- Keeps loose cables and fingers off the top of a drive wheel inside a mobile robot.
- Datum: top edge of the arm that carries the wheel, at the arm's mid-thickness and above the axle. x points out to the wheel, y along the robot.
- The arm is 19 thick. Its top has two M5 threads at y = ±25.
- The tyre is 180 across and spans x = 16 to 76. Its highest point is 20 below the datum.
- Arm and wheel rock together by 3°. The body's wall is at x = 92, and a cover lies 38 above the datum.
- No load but a stray hand or cable; tyre dust.
- Needed: 400 a year.

Since the guard rides on the same arm as the wheel, the gap to the tyre never changes and can be small. One piece of 1.52 mm DC01, laser-cut with two bends, is enough.

The middle is flat and lies on the arm's top, held by two screws 50 apart. It reaches out to x = 79, 3 mm past the tyre. In front and behind, flaps slope down at 45° and drop 50 mm. They follow the tyre with 17 mm to spare, against 20 at the top.

Only a 70 mm wide tab lies over the arm. The flaps begin 3 mm outside the arm's face, so they pass beside it.

CAD program (CadQuery, mm):

```python
"""Wheel guard. Lies on the arm's top over the axle and reaches out over the tyre."""

import math

import cadquery as cq

COVER = 1.52
SLAB = 19.05
BEND_R = 1.6  # inside radius on the brake
CLEAR = {3: 3.4, 4: 4.5, 5: 5.5, 6: 6.6, 8: 9, 10: 11, 12: 13.5}  # clearance holes
WEB_X = 232
ARM_PAD = (84, 136)
WHEEL_W = 60
WHEEL_IN = 332
ARM_X = WEB_X + ARM_PAD[0]
GUARD_SCREWS = 50

knee, flap, out = 42, 50, WHEEL_IN + WHEEL_W + 3 - ARM_X
inner_knee = knee - COVER * math.tan(math.radians(22.5))
edge = COVER * math.sin(math.radians(45))

# The hood: a flat top with a flap bent down 45 degrees on each side
hood = (
    cq.Workplane("YZ")
    .workplane(offset=SLAB / 2 + 3)
    .polyline([
        (-knee - flap, COVER - flap),
        (-knee, COVER),
        (knee, COVER),
        (knee + flap, COVER - flap),
        (knee + flap - edge, COVER - flap - edge),
        (inner_knee, 0),
        (-inner_knee, 0),
        (-knee - flap + edge, COVER - flap - edge),
    ])
    .close()
    .extrude(out - SLAB / 2 - 3)
    .edges("|X").filter(lambda e: abs(e.Center().z) < 0.01).fillet(BEND_R)
    .edges("|X and >Z").fillet(BEND_R + COVER)
)

# The tab that screws down on the arm
tab = (
    cq.Workplane("XY")
    .moveTo(2.5, 0)
    .rect(SLAB + 5, GUARD_SCREWS + 20)
    .pushPoints([(0, -GUARD_SCREWS / 2), (0, GUARD_SCREWS / 2)])
    .circle(CLEAR[5] / 2)
    .extrude(COVER)
)

result = hood.union(tab)
```
